This is the moving platform of a laboratory shaker, on which a removable tray is clamped. It circles with 2 mm radius at up to 800 rpm. Datum: middle of its top face, z up.

- Four posts, 9 mm across with M4 threads, end at (±95, ±85), z = −4.5.
- The tray's flat underside, 245 × 223 mm, rests on the top face, so nothing may stand above it.
- The tray's tabs hang at y = ±133.15. M4 thumbscrews clamp them to this part at x = ±78.5, z = −9.5.
- Trim covers the two sides, on M3 screws at y = ±90, z = −9.5.
- Rubber discs, 32 mm across, sit on the posts from z = −19 to −17. A fixed cover lies at z = −28.
- Load: 25 N down, 35 N sideways.
- It must be earthed through the posts, and withstand spills and alcohol.
- 3,000 a year.

Hot-dip galvanised sheet steel DX51D+Z275, 1.5 mm thick, is punched on a turret, folded down on four sides, pretreated for zinc and powder coated. The top is 232 × 266 mm. Even as a plain strip across the posts it sees only about 25 × 170 / 4 / 87 = 12 MPa. The 19 mm skirts stiffen it, give the thumbscrews a face and stay 9 mm above the cover.

The screws into the posts must not lift the tray. Each sits in a dimple 3 mm deep, where head and washer together take 2.7 mm. The dimples also bring the underside down to the posts at z = −4.5. They stay free of paint on both faces, so the earth path is metal to metal. Bare DC01 would rust where spills or wet cleaning reach it, and rust spoils that path. So the sheet is galvanised: its zinc conducts, and protects the bare dimples and the punched edges of their holes.

The sheet is too thin for good threads. The front and rear skirts have 5.4 mm holes for clinch nuts, and the side holes have drawn collars that give 2.8 mm of M3 thread. Slots 2 mm wide at the corners keep the folds from tearing.

The part in build123d (millimetres):

```python
"""Table. Top face at z = 0."""

from build123d import *

TABLE_W = 232
TABLE_D = 266
TABLE_H = 19
TABLE_T = 1.5  # hot-dip galvanised sheet, DX51D+Z275
SIDE_L, RELIEF_W, RELIEF_D = 244, 2, 5  # length of the side skirts; width and depth of the corner slots
DIMPLE_D, DIMPLE_H, DIMPLE_HOLE = 12, 3, 4.8  # left as bare zinc on both faces, to earth the table through its posts
CLINCH_D = 5.4  # hole for an M4 self-clinching nut
EXTRUDED_H = 1.3  # collars that lengthen the M3 threads
END_SCREW_Y = 90
THUMB_X = 78.5
THUMB_DROP = 9.5
POST_X = 95
POST_Y = 85
DOWN = (Align.CENTER, Align.CENTER, Align.MAX)

t = TABLE_T
with BuildPart() as table:
    for plane, span, length in ((Plane.YZ, TABLE_D, TABLE_W), (Plane.XZ, TABLE_W, SIDE_L)):
        with BuildSketch(plane) as section:
            Rectangle(span, TABLE_H, align=(Align.CENTER, Align.MAX))
            fillet(section.vertices().group_by(Axis.Y)[-1], 2 * t)
            with Locations((0, -t)):
                RectangleRounded(span - 2 * t, 2 * TABLE_H, t, align=(Align.CENTER, Align.MAX), mode=Mode.SUBTRACT)
        extrude(amount=length / 2, both=True)
        if plane == Plane.YZ:
            with GridLocations(TABLE_W, 0, 2, 1):
                Box(2 * RELIEF_D - RELIEF_W, SIDE_L + 2 * RELIEF_W, t, align=DOWN, mode=Mode.SUBTRACT)
    with BuildSketch():
        with GridLocations(TABLE_W, SIDE_L + RELIEF_W, 2, 2):
            SlotOverall(2 * RELIEF_D, RELIEF_W)
    extrude(amount=-t, mode=Mode.SUBTRACT)
    with GridLocations(2 * POST_X, 2 * POST_Y, 2, 2):  # dimples keep the screw heads under the tray
        with Locations((0, 0, -t)):
            Cone(DIMPLE_D / 2, DIMPLE_D / 2 + DIMPLE_H, DIMPLE_H, align=DOWN)
        Cone(DIMPLE_D / 2, DIMPLE_D / 2 + DIMPLE_H, DIMPLE_H, align=DOWN, mode=Mode.SUBTRACT)
        Hole(DIMPLE_HOLE / 2)
    with Locations(Plane.XZ), Locations((-THUMB_X, -THUMB_DROP), (THUMB_X, -THUMB_DROP)):
        Hole(CLINCH_D / 2)
    with Locations(Plane.YZ), Locations((-END_SCREW_Y, -THUMB_DROP), (END_SCREW_Y, -THUMB_DROP)):
        with Locations(*[(0, 0, i * (TABLE_W / 2 - t - EXTRUDED_H / 2)) for i in (-1, 1)]):
            Cylinder((3 + t) / 2, EXTRUDED_H)
        Hole(1.5)

result = table.part
```
